On top of a small quadcopter, a battery pack 35 mm wide is strapped to a flat deck of 52 × 86 mm, and something must keep it from sliding and from being dented by screw heads. Taking the deck's centre as zero, M3 button heads 5.7 mm across and 1.65 high stand at (±15.25, ±15.25), and M2 cap heads 3.8 across and 2 high at (±22.4, ±39.1). The 20 mm strap comes up through slots whose inner edges lie at x ±19. The pack is changed after every flight, and 1,000 decks are built a year.

A soft, grippy layer thicker than the tallest screw head answers both needs. I use firm self-adhesive EVA foam, 4 mm thick, so it stands 2 mm over the cap heads and leaves room to squash under the strap.

Die cutting suits it: one flat outline, one stroke, no loose pieces. The pad measures 36 × 80 mm. The width supports the whole pack and stays 1 mm inside the strap slots on each side. It also passes inside the four cap heads, whose inner edges lie at 20.5 mm.

The M3 heads do fall within the outline, so four notches go in from the long sides, each 8 mm wide and reaching to 11.25 mm from the middle. They clear the 5.7 mm heads by more than 1 mm all round. Open notches also let a key reach the screws with the pad in place.

CAD program (build123d, mm):

```python
"""Battery pad."""

from build123d import *

DECK_Z = 4
BATTERY_PAD, PAD_NOTCH = (36, 80), 8
STACK_PITCH = 30.5  # between the M3 screws, both ways


def both_sides(half):
    return [*half, *[(-x, y, r) for x, y, r in reversed(half)]]


def outline(corners):
    """A sketch through corners (x, y, radius)."""
    points = [c[:2] for c in corners]
    area = sum(a[0] * b[1] - b[0] * a[1] for a, b in zip(points, points[1:] + points[:1]))
    with BuildSketch() as sketch:
        Polygon(*(points if area > 0 else points[::-1]), align=None)
        for x, y, radius in corners:
            if radius:
                fillet(sketch.vertices().sort_by_distance((x, y, 0))[0], radius)
    return sketch.sketch


def battery_pad_corners():
    (wide, long), inner = BATTERY_PAD, (STACK_PITCH - PAD_NOTCH) / 2
    notch = [(wide / 2, -PAD_NOTCH / 2, 1), (inner, -PAD_NOTCH / 2, 3), (inner, PAD_NOTCH / 2, 3), (wide / 2, PAD_NOTCH / 2, 1)]
    return both_sides([(wide / 2, -long / 2, 3), *[(x, y + end * STACK_PITCH / 2, r) for end in (-1, 1) for x, y, r in notch], (wide / 2, long / 2, 3)])


with BuildPart() as pad:
    extrude(outline(battery_pad_corners()), DECK_Z)

result = pad.part
```
